When a winch line goes slack, its turns can spring off the drum. We want simple uprights on the drum's outer side to catch them.

The drum's axis is level, 110 mm above a 4 mm base plate. The barrel's radius is 71 mm, and the 3 mm line stands 0.5 mm proud of it. Flanges 210 mm across stand 104 mm apart. Two uprights go with each drum, centred 84 mm from the axis horizontally, and 14 and 51 mm from the flange nearest the motor. They must reach at least 40 mm above the axis and never touch a working line. Countersunk M4 screws can come up through the base.

The worst load is a hand leaning on the tip with 50 N. Eighty are needed a year, for indoor use.

Nothing here calls for more than a piece of flat bar, sawn to length and tapped at one end in a jig. I use 20 × 10 mm in 6061-T6, with a 20 mm face toward the drum.

The near face then stands 79 mm from the axis, 7.5 mm clear of the wound line. Along the drum, the bar nearest the flange keeps 14 - 10 = 4 mm from it.

The length is 160 mm, which ends 50 mm above the axis. A 50 N push at the tip gives 8 N m at the foot. With two 4 mm thread holes taken out of the width, the section there sees 40 MPa. The tip bends about 0.6 mm, far less than the gap.

Two M4 threads, 11 mm apart and 14 mm deep, hold the bar and keep it from turning. Pushed outward, it tips over an edge 5 mm from the screws, which then carry about 800 N each.

The model, in CadQuery:

```python
"""Guide bar."""

import cadquery as cq

BAR_W, BAR_T, BAR_SCREW = 20, 10, 5.5
BAR_LENGTH = 160
PITCH = {3: 0.5, 4: 0.7, 5: 0.8, 6: 1, 8: 1.25, 10: 1.5}


def tapped(body, points, m, depth):
    """Cuts tapped holes upwards from the XY plane."""
    return (
        body.pushPoints(points)
        .circle(round(m - PITCH[m], 1) / 2)
        .cutBlind(depth + 3 * PITCH[m])
        .pushPoints(points)
        .circle(m / 2)
        .cutBlind(depth)
    )


BAR_HOLES = [(0, s * BAR_SCREW) for s in (1, -1)]

bar = cq.Workplane("XY").box(BAR_T, BAR_W, BAR_LENGTH, centered=(True, True, False))
bar = tapped(bar, BAR_HOLES, 4, 14)

result = bar
```
